A gallery machine's switches and power wiring sit on a small shelf on its front foot. All positions are x, y from the middle of the switch case.

- Foot: a face 57 mm wide, flat from x = -19.5 to 19.5 mm and rounded beyond, with pilot holes for 2.9 mm tapping screws at (0, -6) and (0, 18). The screw heads lie under the case. Two grooves across the face, 5 mm wide and 1.6 mm deep, at y = -17 and 21, let the cable ties pass under the shelf.
- Switch case: 44 x 84 mm, open below, 2 mm walls. Two 3.6 x 1.2 mm cable ties round case and shelf hold it, at y = -17 and 21. Its leads leave in the middle of the +y side.
- Terminal strip: 16.5 x 79 mm, centred on (37, 0), with M2.5 screws and nuts at y = ±32. Its ten poles stand 8 mm apart, and leads enter them from both long sides, 3.4 mm above the shelf.
- Capacitor: 25 mm across, standing at (61, -22) with its lugs up.
- Circuit board: 34 x 58 mm, centred on (68, 26), with fixing holes at (80, 1.5) and (56, 50.5) and solder joints underneath.
- A palm or a shoe strikes the stop button at (3, -29).
- One a year.

The blow on the stop button lands over the foot, so the shelf is backed there and only light parts hang over its side. A 4.5 mm plate in PETG, printed posts up, carries them, with kerb, posts and cup printed on it.

The outline follows the parts on it instead of a full rectangle. The case drops over a kerb 2 mm high with 0.2 mm of play a side, which places it while the ties only hold it down. The kerb is open in the middle for the leads. At x = 22 two slots pass the ties; on the other side they go round the plate's edge. Under the plate they lie in the foot's grooves, the one at y = 21 a little aside, clear of the foot's screw.

The foot's screw heads are sunk 1.5 mm. The terminal strip lies beyond the foot's edge, so its nuts can be reached from below.

Two posts, 5 mm high, keep the board's solder joints off the plate. The capacitor stands in a cup of 26.4 mm bore, 8 mm high, which gives glue a wall to hold. A can sold as 25 mm may measure 26 mm, and a bore of 25.2 mm would not take it. Such a can has a vent in its end, which a closed floor would shut, so an 18 mm hole goes through the plate under it. The can stands on the ledge round the hole, 4.2 mm wide; the glue goes between can and wall, and none into the hole.

The cup stands at (66, -22), 5 mm further out than the brief has the capacitor. At (61, -22) its 1.9 mm wall would come within 0.8 mm of the strip's terminal at y = -20, where a 1.8 mm lead has to turn up. Even without a cup the can would leave 3.4 mm there, too little to push a lead in. At (66, -22) the leads have 5.6 mm beside the cup and 7.5 mm above it. The wiring's designer is asked to place the capacitor there. The plate's edge beside it lies at x = 82, 0.9 mm beyond the cup; with an edge at x = 74 the cup would hang over by 7.1 mm and print on air.

The part in CadQuery (millimetres):

```python
"""Deck. The shelf for switch case, terminal strip, capacitor and hub board"""

import cadquery as cq

PLAY = 0.2  # a side, in printed sockets
PILOT, PASS, HEAD_ROOM = 2.3, 3.4, 6.2  # holes for 2.9 tapping screws and for M3
DECK_THICK, DECK_SUNK, DECK_SCREW_SPACING = 4.5, 1.5, 24
DECK_POST, DECK_POST_D = 5, 7
DECK_OUTLINE = [(-22, -44), (82, -44), (82, -4), (86, -4), (86, 56), (48, 56), (48, 44), (-22, 44)]
CASE_WIDTH, CASE_LENGTH, CASE_WALL = 44, 84, 2
CASE_NOTCH, CASE_TIES = 12, (-17, 21)
TIE_WIDTH, TIE_THICK = 3.6, 1.2
STRIP_X, STRIP_FIXED = 37, 32
CAPACITOR_AT, CAPACITOR_CUP = (66, -22), 8
CAPACITOR_BORE, CAPACITOR_WALL, CAPACITOR_VENT = 26.4, 1.9, 18  # the bore takes a can of 26 over its sleeve
HUB_AT, HUB_HOLES = (68, 26), ((12, -24.5), (-12, 24.5))

DECK_SCREWS = [(0, side * DECK_SCREW_SPACING / 2 + 6) for side in (-1, 1)]
HUB_POSTS = [(HUB_AT[0] + x, HUB_AT[1] + y) for x, y in HUB_HOLES]
STRIP_SCREWS = [(STRIP_X, side * STRIP_FIXED) for side in (-1, 1)]

# a kerb that locates the case
inside = (CASE_WIDTH - 2 * (CASE_WALL + PLAY), CASE_LENGTH - 2 * (CASE_WALL + PLAY))
kerb = cq.Workplane("XY").placeSketch(
    cq.Sketch()
    .rect(*inside)
    .rect(inside[0] - 4, inside[1] - 4, mode="s")
    .rect(CASE_NOTCH, CASE_LENGTH, mode="s")
).extrude(2)

part = (
    cq.Workplane("XY")
    .polyline(DECK_OUTLINE).close()
    .extrude(-DECK_THICK)
    .pushPoints(HUB_POSTS)
    .circle(DECK_POST_D / 2)
    .extrude(DECK_POST)
    .pushPoints([CAPACITOR_AT])
    .circle(CAPACITOR_BORE / 2 + CAPACITOR_WALL)
    .circle(CAPACITOR_BORE / 2)
    .extrude(CAPACITOR_CUP)
    .pushPoints([CAPACITOR_AT])
    .hole(CAPACITOR_VENT)  # keeps the vent in the can's end open
    .union(kerb)
)

result = (
    part
    .pushPoints([(CASE_WIDTH / 2 + (TIE_THICK + 1) / 2, y) for y in CASE_TIES])
    .rect(TIE_THICK + 1, TIE_WIDTH + 1.4)
    .cutBlind(-DECK_THICK)
    .pushPoints(DECK_SCREWS)
    .cboreHole(PASS, HEAD_ROOM, DECK_SUNK)
    .pushPoints(STRIP_SCREWS)
    .hole(2.9)
    .copyWorkplane(cq.Workplane("XY", origin=(0, 0, DECK_POST)))
    .pushPoints(HUB_POSTS)
    .hole(PILOT)
)
```
